- Joins a mower's plastic cutting disc to its motor shaft. It must come off for service.
- Datum: the shaft's lower end, z up.
- Shaft: 8 mm, with a flat 3.5 mm from the axis over its last 12 mm, and an M4 thread 11 mm deep in its end.
- Motor housing: its underside is at z 14 and does not turn; four screw heads on a 31 mm circle reach down to z 11.
- Disc: top face at z -1, 3 mm thick, centre hole 14.2 mm, three 4.4 mm holes on a 31 mm circle.
- Runs at 2,400 rpm; torque up to 0.15 N m either way, braking included.
- Three blades pull outward with 15 N each, 8 mm below the datum. If one is lost, 15 N is left unbalanced.
- Wet grass and hosing.
- 50,000 a year.

The hub must run true and keep its grip on the shaft. A plastic one would creep under a set screw. At 50,000 a year a die casting in A380 pays, with only the bore and threads finished afterwards.

The 8.02 mm bore is 12 mm deep. An end screw draws its 3.5 mm floor against the shaft's end, which fixes the disc's height. An M4 set screw on the flat takes the torque, in a lug that gives it about 6 mm of thread.

The disc sits on a 42 mm flange, centred by a 14 mm pilot. A shallow relief round the pilot's root lets it lie flat. Pads raise the three disc threads to 6 mm while the flange stays 3.5 mm thick.

One lug would do for the set screw, and one flat on the rim for the gate. There are three of each, evenly spaced, to keep the casting in balance. The top ends 2 mm below the motor housing.

The model, in CadQuery:

```python
"""Cutter hub. A screw draws the floor of its bore against the shaft's end; the set screw, on the flat, takes the torque.

z = 0 is the flange's face on the disc, 1 mm below the brief's datum, so the shaft's end lies at z = 1 here."""

import math
import cadquery as cq

HUB_PCD = 31
HUB_SCREW_Z = 9.6
COVE_BOSS, RIB_COVE = 1, 0.8  # inside corners between walls, and at the roots of ribs and bosses


def circle_of(d, count, start=0):
    return [(d / 2 * math.cos(a), d / 2 * math.sin(a)) for k in range(count) for a in [math.radians(start + 360 * k / count)]]


def peg(d, z0, z1, draft, at=(0, 0)):
    """A round solid, d across at z0, that narrows by the draft toward z1."""
    h = abs(z1 - z0)
    return cq.Solid.makeCone(d / 2, d / 2 - h * math.tan(math.radians(draft)), h, cq.Vector(*at, z0), cq.Vector(0, 0, z1 - z0))


HUB = [(14, -2.5, 0), (42, 0, 3.5), (16.5, 3.5, 13)]  # pilot, flange and boss: (diameter, from, to)
HUB_HOLES, HUB_BORE, HUB_FLOOR, HUB_CLEAR = circle_of(HUB_PCD, 3, 60), 8.02, 1, 4.5
HUB_PAD, HUB_LUG, HUB_FLAT, DIE_DRAFT = (8.5, 6), (10.2, 8.4), 0.5, 2  # round the disc's screws: diameter and height; round the set screw: reach and width
LUG_CORNER, LUG_ROOT = 1.5, 1  # radii of the lugs' outer corners, and where they meet the round boss


def boss_outline(z, inset=0):
    """The round boss with its three lugs, at height z, drawn in by the inset."""
    reach, half = HUB_LUG[0], HUB_LUG[1] / 2
    boss_r = HUB[2][0] / 2
    # centres of the corner and root arcs, which the draft leaves in place
    corner_x, corner_y = reach - LUG_CORNER, half - LUG_CORNER
    root_y = half + LUG_ROOT
    root_x = math.sqrt((boss_r + LUG_ROOT) ** 2 - root_y**2)
    root_a = math.atan2(root_y, root_x)

    r, corner, root = boss_r - inset, LUG_CORNER - inset, LUG_ROOT + inset
    x, y = reach - inset, half - inset
    meet = (r * math.cos(root_a), r * math.sin(root_a))
    mid_a = math.radians(135) - root_a / 2
    root_mid = (root_x + root * math.cos(mid_a), root_y - root * math.sin(mid_a))
    corner_mid = (corner_x + corner * math.sqrt(0.5), corner_y + corner * math.sqrt(0.5))

    def place(point, angle, side=1):
        c, s = math.cos(math.radians(angle)), math.sin(math.radians(angle))
        px, py = point[0], side * point[1]
        return (px * c - py * s, px * s + py * c)

    outline = cq.Workplane("XY", origin=(0, 0, z)).moveTo(*place(meet, 0, -1))
    for angle in (0, 120, 240):
        outline = (
            outline.threePointArc(place(root_mid, angle, -1), place((root_x, y), angle, -1))
            .lineTo(*place((corner_x, y), angle, -1))
            .threePointArc(place(corner_mid, angle, -1), place((x, corner_y), angle, -1))
            .lineTo(*place((x, corner_y), angle))
            .threePointArc(place(corner_mid, angle), place((corner_x, y), angle))
            .lineTo(*place((root_x, y), angle))
            .threePointArc(place(root_mid, angle), place(meet, angle))
            .threePointArc(place((r, 0), angle + 60), place(meet, angle + 120, -1))
        )
    return outline.close().val()


def hub_casting():
    """Three lugs and three flats keep it in balance; one lug takes the set screw, and one flat the gate."""
    (pilot_d, foot, face), (flange_d, _, back), (_, _, top) = HUB
    hub = cq.Workplane(obj=peg(pilot_d, face, foot, 3)).union(cq.Workplane(obj=peg(flange_d, face, back, 3)))

    flat_x = flange_d / 2 - HUB_FLAT
    flat = (
        cq.Workplane("XZ")
        .polyline([(flat_x, face), (flat_x + 4, face), (flat_x + 4, back), (flat_x - (back - face) * math.tan(math.radians(3)), back)])
        .close()
        .extrude(6, both=True)
    )
    for angle in (0, 120, 240):
        hub = hub.cut(flat.rotate((0, 0, 0), (0, 0, 1), angle))

    inset = (top - back) * math.tan(math.radians(DIE_DRAFT))
    boss = cq.Solid.makeLoft([boss_outline(back), boss_outline(top, inset)], True)
    hub = hub.union(cq.Workplane(obj=boss))
    hub = hub.edges(cq.selectors.BoxSelector((-12, -12, back - 0.1), (12, 12, back + 0.1), boundingbox=True)).fillet(COVE_BOSS)

    for at in HUB_HOLES:
        hub = hub.union(cq.Workplane(obj=peg(HUB_PAD[0], back, HUB_PAD[1], 5, at)))
    hub = hub.edges("%CIRCLE").filter(lambda e: abs(e.radius() - HUB_PAD[0] / 2) < 0.01).fillet(RIB_COVE)

    hub = hub.cut(cq.Workplane(obj=peg(HUB_CLEAR, HUB_FLOOR, foot, -3)))

    # a rounded relief at the pilot's root, so that the disc lies flat
    r = pilot_d / 2
    section = (
        cq.Sketch()
        .polygon([(r, face), (r + 0.05, face + 0.9), (r + 1.6, face + 0.9), (r + 2, face), (r, face)])
        .vertices(">Y")
        .fillet(0.6)
        .reset()
    )
    relief = cq.Workplane("XZ").placeSketch(section).revolve(360, (0, 0, 0), (0, 1, 0))
    return hub.cut(relief)


top = HUB[-1][2]
bore = cq.Workplane("XY", origin=(0, 0, HUB_FLOOR)).circle(HUB_BORE / 2).extrude(top - HUB_FLOOR)
screws = cq.Workplane("XY").pushPoints(HUB_HOLES).circle(2).extrude(HUB_PAD[1])  # M4
set_screw = cq.Workplane("YZ", origin=(0, 0, HUB_SCREW_Z)).circle(2).extrude(HUB_LUG[0])  # M4

result = (
    hub_casting()
    .cut(bore)
    .cut(cq.Workplane(obj=peg(HUB_BORE + 1, top, top - 0.6, 45)))
    .cut(screws)
    .cut(set_screw)
)
```
